- Rotary work table of a hand-cranked tilting unit; 1,000 a year.
- Datum: the iron body's flat top, on which it slides; depths run down.
- Body: 68 mm H7 bore; a worm passes 6.25 mm down, and the end of its sleeve reaches into the bore 6.01 mm down; a lock screw's 3.5 mm tip presses inward 4 mm down; an index line starts at 41 mm radius.
- Worm wheel: 17 mm bore, from 5.7 to 17.5 mm, Woodruff key 3 x 3.7.
- Bearing: 12 mm bore, from 20.5 to 26.5 mm. Below: washer with a 0.5 mm boss, M5 screw.
- On top: at least 70 mm of clamping face. A chuck plate has a 9.98 x 6 mm spigot and holes for M6 screws at 19.5 mm radius, every 90 degrees; the screws reach 9 mm below the face. Nuts: 12 x 12 x 4 mm foot, 7.8 mm boss.
- One crank turn is 10 degrees.
- Loads: 200 N sideways, 45.5 mm above the face; 2.5 N m twist.
- Keep it low.

Clamping face, journal and spindle must run true to each other, so I turn them as one piece from grey iron bar, which slides well on the iron body.

The rim is 80 mm across and ends 1 mm inside the index line. Its marks stand every 5 degrees, half a crank turn.

Four T-slots have an 8 mm throat through a 5 mm lip, over a 14.5 x 5 mm head space. They are 10 mm deep, 1 mm more than the screws reach, and run out at the rim to let the cutter in. With 3 mm of floor the table is 13 mm thick.

Below, a 67.95 mm drum takes side loads. It is 5.7 mm deep: enough for the lock screw's tip, 0.55 mm clear of the worm and 0.31 mm clear of its sleeve, which sets the limit.

The spindle stops 0.5 mm inside the bearing, so the washer's boss seats on it and tightening the screw doesn't load the balls.

The part in CadQuery (millimetres):

```python
"""Table."""

import cadquery as cq
from math import dist, radians, tan

TIGHT = 0.04
EDGE, REAM = 0.5, 0.2  # usual chamfer, and what a reamer takes
TICK_ANGLE = 60
TABLE_TICK_DEEP = 0.2
BODY_TOP = 41
DRUM_BORE = 68
BEARING_BORE = 12
BEARING_Z = 14.5
SPINDLE_D = BEARING_BORE + 0.01
INDEX_ANGLE = -28
WORM_Z = 27
WHEEL_W = 7
WHEEL_BORE = 17
KEY_W = 3
KEY_D = 10
KEY_IN_SHAFT = 2.5
TABLE_D = 80
TABLE_T = 13
TABLE_TICKS = 72
TABLE_TICK_L = [4, 2.5]
SLOTS, THROAT_W, LIP_T, TEE_W, TEE_H = 4, 8, 5, 14.5, 5  # the widths of DIN 650 size 8, but only as deep as its own low M6 nuts need
SLOT_END, CENTRE_D, CENTRE_DEEP = 14.5, 10, 9
DRUM_D, DRUM_H = DRUM_BORE - 0.05, 5.7  # runs in the body just over the worm, and the lock screw bears on it
WHEEL_LOW = WORM_Z - WHEEL_W / 2 - BODY_TOP
KEEPER_BOSS = 0.5
SPINDLE_END = BEARING_Z + KEEPER_BOSS - BODY_TOP
KEEPER_SCREW_D = 5
NOSE_D = 14
NOSE_PITCH = 1
PITCH = {3: 0.5, 4: 0.7, 5: 0.8, 6: 1, 8: 1.25, NOSE_D: NOSE_PITCH}
KEEPER_TAP = (11, 14)
KEY_AT = (WHEEL_BORE / 2 - KEY_IN_SHAFT + KEY_D / 2, 0, WHEEL_LOW + KEY_D / 2)  # it enters the wheel before the press fit grips


def profile(*corners):
    """A turned outline from corners (r, z) or (r, z, chamfer)."""
    points = []
    for k, (r, z, *size) in enumerate(corners):
        for other in (corners[k - 1], corners[k + 1]) if size else ():
            share = size[0] / dist((r, z), other[:2])
            points.append((r + (other[0] - r) * share, z + (other[1] - z) * share))
        if not size:
            points.append((r, z))
    return points


TABLE = profile((0, SPINDLE_END), (SPINDLE_D / 2, SPINDLE_END, EDGE), (SPINDLE_D / 2, WHEEL_LOW),
                ((WHEEL_BORE + TIGHT) / 2, WHEEL_LOW, EDGE), ((WHEEL_BORE + TIGHT) / 2, -DRUM_H),
                (DRUM_D / 2, -DRUM_H, 0.2), (DRUM_D / 2, 0), (TABLE_D / 2, 0), (TABLE_D / 2, TABLE_T, 0.3), (0, TABLE_T))


def turned(outline):
    """The outline revolved about z."""
    return cq.Workplane("XZ").polyline(outline).close().revolve(360, (0, 0, 0), (0, 1, 0))


def drilled(d, deep):
    """A blind hole under z = 0, with the drill's point."""
    return turned([(0, -deep - 0.3 * d), (d / 2, -deep), (d / 2, 0), (0, 0)])


def tapped(d, thread, deep):
    return drilled(d - PITCH[d], deep).union(turned([(0, -thread), (d / 2, -thread), (d / 2, 0), (0, 0)]))


def reamed(d, deep):
    return drilled(d - REAM, deep + 1).union(turned([(0, -deep), (d / 2, -deep), (d / 2, 0), (0, 0)]))


def ticks(d, start, count, length, deep):
    """The vees that are engraved round a rim, from z = 0 up."""
    half = 2 * deep * tan(radians(TICK_ANGLE / 2))
    vee = cq.Workplane("XY").polyline([(-deep, 0), (deep, -half), (deep, half)]).close().extrude(length).val()
    return cq.Workplane("XY").polarArray(d / 2, start, 360, count).eachpoint(lambda loc: vee.moved(loc))


table = turned(TABLE)
for width, top, deep in ((THROAT_W, TABLE_T, LIP_T), (TEE_W, TABLE_T - LIP_T, TEE_H)):
    table = table.cut(
        cq.Workplane("XY", origin=(0, 0, top))
        .polarArray(TABLE_D / 2, 0, 360, SLOTS)
        .slot2D(TABLE_D - 2 * SLOT_END + width, width)
        .extrude(-deep)
    )

table = (
    table.cut(reamed(CENTRE_D, CENTRE_DEEP).translate((0, 0, TABLE_T)))
    .copyWorkplane(cq.Workplane("XY", origin=(0, 0, TABLE_T)))
    .pushPoints([(0, 0)])
    .cskHole(CENTRE_D, CENTRE_D + 2 * EDGE, 90, CENTRE_DEEP)
)

table = table.cut(
    tapped(KEEPER_SCREW_D, *KEEPER_TAP).rotate((0, 0, 0), (1, 0, 0), 180).translate((0, 0, SPINDLE_END))
)
table = table.cut(cq.Workplane("XZ", origin=KEY_AT).circle(KEY_D / 2).extrude(KEY_W / 2, both=True))

for k, length in enumerate(TABLE_TICK_L):
    start = INDEX_ANGLE + 360 * (k + 1) / TABLE_TICKS
    table = table.cut(ticks(TABLE_D, start, TABLE_TICKS // len(TABLE_TICK_L), length, TABLE_TICK_DEEP))

result = table
```
